Close the top of a robot's torso round its neck. Work in the sloping plane of the shoulder's rim, x rearward and z square to it.

The opening is egg-shaped, from x = -70 to 122 and 198 mm wide. Inside its edge runs a ledge 4.2 mm wide, 3.5 mm below the plane, which takes a foam seal squeezed to 1 mm. A plate with its top at z = -25 has 3.9 mm holes at (-33, ±73) and (46, ±74), for 3.5 mm tapping screws from below.

The neck drive already stands when this part goes on. It fills 99 mm of width from x = 70 to the rear edge. Its cover ends 0.6 mm above your part, 110 mm wide from x = 63. The head's lower edge swings to about 9 mm above the plane at x = 24 and 6 mm at x = 50, so leave what room you can for a finger. It is wiped daily. 1,500 a year.

The dish has to go round a neck that is already there, so its slot is open at the rear. It is 100 mm wide and begins at x = 67, where the neck's cover hides its edge.

The rim is flat and flush with the shoulder, with a 0.6 mm seam. Ahead of the neck the surface sinks into a shallow bowl, 6 mm deep. Under the middle of the bowed head's front edge, at x = 24, this adds about 5 mm to the gap. At x = 50, where the head comes lowest, it adds under 2 mm, and nothing beyond 49 mm from the middle, so only 6 to 8 mm is left there. It does not make the gap safe for a finger, so the drive's force must be limited as well.

PC-ABS, moulded 2.5 mm thick and painted, leaves 1 mm between the rim's underside and the ledge for the seal. Four bosses, 7 mm across, reach down to the plate with cored holes for the screws, so no fastening shows on top. All of it leaves a mould that opens along z. A fine groove, 0.8 mm deep, runs inside the rear rim.

CAD program (CadQuery, mm):

```python
"""Dish."""

import math
import cadquery as cq

THIN = 2.5
SEAM = 0.6
BOSS_D, PILOT_D = 7, 2.8  # for 3.5 mm tapping screws
DISH_FRONT = 70
DISH_REAR = 122
DISH_HALF = 99
DISH_DEEP = 6
GROOVE_IN, GROOVE_WIDE, GROOVE_DEEP, GROOVE_X = 8, 1.2, 0.8, 35  # a groove inside the dish's rear rim
NECK_HALF = 55
NECK_FRONT = 63
YOKE_Z, YOKE_T = -31, 6  # underside and thickness of the plate that the dish is screwed to
YOKE_TOP = YOKE_Z + YOKE_T
DISH_SCREWS = [(x, s * y) for x, y in ((-33, 73), (46, 74)) for s in (-1, 1)]


def on_plan(size, angle):
    """The point of a plan at an angle from its rear."""
    front, rear, half, n = size
    c, s = math.cos(math.radians(angle)), math.sin(math.radians(angle))
    r = (abs(c) ** n + abs(s) ** n) ** (-1 / n)
    return (front + rear) / 2 + (rear - front) / 2 * r * c, half * r * s


def loop(points):
    """A smooth closed curve through points, in two halves."""
    half = len(points) // 2

    def at(k):
        return points[k % len(points)]

    def way(k):
        return (at(k - 2) - at(k + 2)) * (1 / 12) + (at(k + 1) - at(k - 1)) * (2 / 3)

    return cq.Wire.assembleEdges(
        [
            cq.Edge.makeSpline(
                [at(k + j) for j in range(half + 1)],
                tangents=[way(k), way(k + half)],
                parameters=[float(j) for j in range(half + 1)],
                scale=False,
            )
            for k in (0, half)
        ]
    )


def block(x0, x1, y0, y1, z0, z1):
    return cq.Workplane(origin=(x0, y0, z0)).box(x1 - x0, y1 - y0, z1 - z0, centered=False)


def rod(at, start, end, d, taper=0):
    """A round upright boss or hole, d across at its start and widening by taper degrees."""
    length = end - start
    foot, up = cq.Vector(at[0], at[1], start), cq.Vector(0, 0, 1)
    if taper:
        return cq.Solid.makeCone(d / 2, d / 2 + length * math.tan(math.radians(taper)), length, foot, up)
    return cq.Solid.makeCylinder(d / 2, length, foot, up)


def on_rim(angle, grow, z):
    """A point of the dish's egg-shaped outline."""
    c = math.cos(math.radians(angle))
    long = (DISH_REAR + DISH_FRONT) / 2 + grow
    x, y = on_plan((-long, long, DISH_HALF + grow, 2.5), angle)
    return cq.Vector(x + (DISH_REAR - DISH_FRONT) / 2, y * (1 - 0.08 * c) / 1.005, z)


def dish_prism(grow, z0, z1):
    rim = loop([on_rim(a, grow, z0) for a in range(0, 360, 10)])
    return cq.Workplane(obj=cq.Solid.extrudeLinear(rim, [], cq.Vector(0, 0, z1 - z0)))


def yoke_bosses(spots):
    return cq.Compound.makeCompound([rod(at, YOKE_TOP, 5, BOSS_D, 0.6) for at in spots])


def yoke_pilots(spots, form):
    """Each is cored up to the wall of that form, with the draft of its pin."""
    pilots = []
    for at in spots:
        core = cq.Workplane(obj=rod(at, YOKE_TOP, 5, PILOT_D)).intersect(form)
        pilots.append(rod(at, YOKE_TOP - 1, core.val().BoundingBox().zmax - 0.7, PILOT_D, -0.6))
    return cq.Compound.makeCompound(pilots)


def neck_slot():
    return block(NECK_FRONT + 4, 160, -NECK_HALF + 5, NECK_HALF - 5, -10, 5).edges("|Z").fillet(6)


def dish_form(depth):
    """A flat top with a shallow bowl ahead of the neck."""
    ellipses = [
        cq.Wire.assembleEdges(
            [
                cq.Edge.makeEllipse(
                    63 * s, 90 * s, cq.Vector(-3, 0, DISH_DEEP * (s * s - 1) - depth), cq.Vector(0, 0, 1)
                )
            ]
        )
        for s in (0.08, 0.35, 0.6, 0.85, 1.1)
    ]
    return block(-150, 170, -140, 140, -60, -depth).cut(cq.Workplane(obj=cq.Solid.makeLoft(ellipses)))


def make_dish():
    inside = dish_form(THIN)
    groove = (
        dish_prism(-GROOVE_IN, -GROOVE_DEEP, 1)
        .cut(dish_prism(-GROOVE_IN - GROOVE_WIDE, -2, 2))
        .intersect(block(GROOVE_X, 160, -120, 120, -2, 2))
    )
    return (
        dish_form(0)
        .intersect(dish_prism(-SEAM, -40, 5))
        .cut(inside.cut(yoke_bosses(DISH_SCREWS)))
        .cut(yoke_pilots(DISH_SCREWS, inside))
        .cut(neck_slot())  # the neck drive passes through
        .cut(groove)
    )


result = make_dish()
```
